A lead screw runs along the left side of a wafer stage in a clean room. It needs a cover against hands and falling objects, which comes off once a year for greasing. 150 covers are needed a year.

Seen from the front, measured from the screw's axis:
- Two end blocks carry the cover, 20 mm thick in front and 15 mm behind, 300 mm over their outer faces. Their sides lie 31.8 mm left and 32.3 mm right, their tops 30.8 mm above. Upper corners are R1.5.
- Each block has two M3 threads in its left side, ±22 mm high, in the middle of its thickness.
- The nut's bracket travels between the blocks and leaves to the right. Its foot reaches up to 16 mm below the axis.
- Screw heads on that bracket pass 36.5 mm right of the axis. The moving slide passes at 48.5 mm.
- On the left the blocks reach 30 mm below the axis.

The end blocks already close both ends, but for a notch 8.8 mm deep in the rear one, so the cover can be a plain channel, 300 mm long, with two bends. It is laser-cut and folded from 1.2 mm 5052 sheet, which needs no tooling of its own at 150 a year.

The walls differ in height. The left one reaches down 30 mm below the axis, as far as the blocks. The right one stops at 15 mm, because the nut's bracket passes out under it with 1 mm to spare. The sheet's outside lies 33.5 mm right of the axis, 3 mm from the bracket's screw heads.

The bends have R1.2 inside, less than the blocks' R1.5 corners, so the sheet lies flat on top and sides.

All four 3.4 mm screw holes are in the left wall. On the right the slide passes 15 mm away and would hinder a key at greasing time.

Cut edges are brushed round for the hands that lift the cover off, then it is anodised black.

CAD program (OpenSCAD, mm):

```openscad
// Y cover. The origin lies on the screw's axis, level with the front block's outer face.
// Seen from the front, x points left and y up; z runs to the rear.

$fn = 96;

MIDDLE_L = 300;
BLOCK_T = 20;
Y_REAR_T = 15;
COVER_T = 1.2;
Y_COVER_IN = -33.5;
Y_COVER_OUT = 33;
Y_COVER_TOP = 32;
Y_COVER_BOTTOM = -30;
Y_COVER_SKIRT = -15;
COVER_SCREWS = [-22, 22];
CLEARANCE = 3.4;  // M3
eps = 0.01;

Y_COVER_HOLES = [for (y = COVER_SCREWS, z = [BLOCK_T / 2, MIDDLE_L - Y_REAR_T / 2]) [Y_COVER_OUT, y, z]];

t = COVER_T;
inner = Y_COVER_IN;
outer = Y_COVER_OUT;
top = Y_COVER_TOP;

// A rectangle with its two upper corners rounded by r.
module round_top(left, right, low, high, r) {
    hull() {
        translate([left, low]) square([right - left, 1]);
        for (x = [left + r, right - r])
            translate([x, high - r]) circle(r);
    }
}

module outline() {
    difference() {
        round_top(inner, outer, Y_COVER_BOTTOM, top, 2 * t);
        round_top(inner + t, outer - t, Y_COVER_BOTTOM - eps, top - t, t);
        // The inner skirt is shorter
        translate([inner - eps, Y_COVER_BOTTOM - eps])
            square([t + 2 * eps, Y_COVER_SKIRT - Y_COVER_BOTTOM + eps]);
    }
}

// Clearance holes through the outer wall.
module clear(places, d, depth) {
    for (p = places)
        translate(p) rotate([0, -90, 0])
            translate([0, 0, -eps]) cylinder(d = d, h = depth + 2 * eps);
}

difference() {
    linear_extrude(MIDDLE_L) outline();
    clear(Y_COVER_HOLES, CLEARANCE, t);
}
```
